Background: the base beam of a rail-bound stacker crane carries a separate wheel block at each end. This part closes the beam's end and takes the block. Heights are from the floor, widths from the beam's middle.

Requirements:
- Join to the beam's two upright webs, 15 mm thick, with inner faces at ±110 mm.
- Take ten M20 bolts from the wheel block at ±168 mm, at heights of 150, 250, 350, 450 and 550 mm.
- Straddle the floor rail, whose top is at 170 mm and whose head is 65 mm wide.
- Offer a top edge at 620 mm for a jacking plate up to 400 mm wide.
- Carry a wheel load of 50 kN that acts 240 mm outside the joint.
- Stay at least 80 mm above the floor.
- 40 a year.

The wheel load bends the joint with 50 × 0.24 = 12 kN m and tries to open it at the bottom. Taken about the block's top edge, at about 600 mm, the lowest bolts each pull 12 × 10⁶ × 450/(2 × 412,500) = 6.5 kN.

Each bolt sits 43 mm outside its web, so the plate bends there. Over one 100 mm pitch, 25 mm of S355 sees 6,500 × 43/10,400 = 27 MPa. The thickness also keeps the joint face stiff.

The plate is 400 mm wide and runs from 90 to 620 mm. A notch 120 mm wide, up to 185 mm, passes 15 mm over the rail and 27.5 mm beside its head. Its upper corners have a radius of 15 so that no crack starts there. The ten holes are 22 mm, clearance for M20. Laser cutting gives the outline without tooling.

CAD program (build123d, mm):

```python
"""Base end flange, drawn lying flat: Y is the height from the floor, and Z runs through the thickness."""

from build123d import *

def grid(xs, ys):
    return [(x, y) for x in xs for y in ys]


CLEAR = {3: 3.2, 4: 4.5, 6: 6.6, 8: 9, 10: 11, 12: 13.5, 14: 16, 16: 17.5, 20: 22, 24: 26}  # clearance holes, to ISO 273 except for M14
RAIL_H = 145
SOLE_T = 25
RAIL_TOP = SOLE_T + RAIL_H
BASE_BOTTOM = 90
END_T = 25
END_HALF = 200
KNEE_TOP = 620
END_BOLTS = grid((-168, 168), range(150, 551, 100))


def outline(points, plane=Plane.XY):
    """A sketch through corners (x, y), or (x, y, radius) where they are rounded."""
    if sum(a[0] * b[1] - a[1] * b[0] for a, b in zip(points, points[1:] + points[:1])) < 0:
        points = points[::-1]
    with BuildSketch(plane) as sketch:
        Polygon(*[p[:2] for p in points], align=None)
        for x, y, radius in (p for p in points if len(p) > 2 and p[2]):
            fillet(sketch.vertices().sort_by_distance((x, y, 0))[0], radius)
    return sketch.sketch


def prism(points, length, plane=Plane.XY, mode=Mode.ADD):
    extrude(outline(points, plane), length, dir=plane.z_dir, mode=mode)


def rod(d, z0, z1, spots=((0, 0),), plane=Plane.XY, mode=Mode.ADD):
    with BuildSketch(plane.offset(z0)) as sketch:
        with Locations(*spots):
            Circle(d / 2)
    extrude(sketch.sketch, z1 - z0, dir=plane.z_dir, mode=mode)


def holes(d, spots=((0, 0),), z0=-700, z1=700, plane=Plane.XY):
    rod(d, z0, z1, spots, plane, Mode.SUBTRACT)


def about_y(half):
    """An outline from its right half."""
    return half + [(-p[0], *p[1:]) for p in half[::-1]]


top = KNEE_TOP

with BuildPart() as p:
    prism(about_y([(60, RAIL_TOP + 15, 15), (60, BASE_BOTTOM), (END_HALF, BASE_BOTTOM), (END_HALF, top)]), END_T)
    holes(CLEAR[20], END_BOLTS)

result = p.part
```
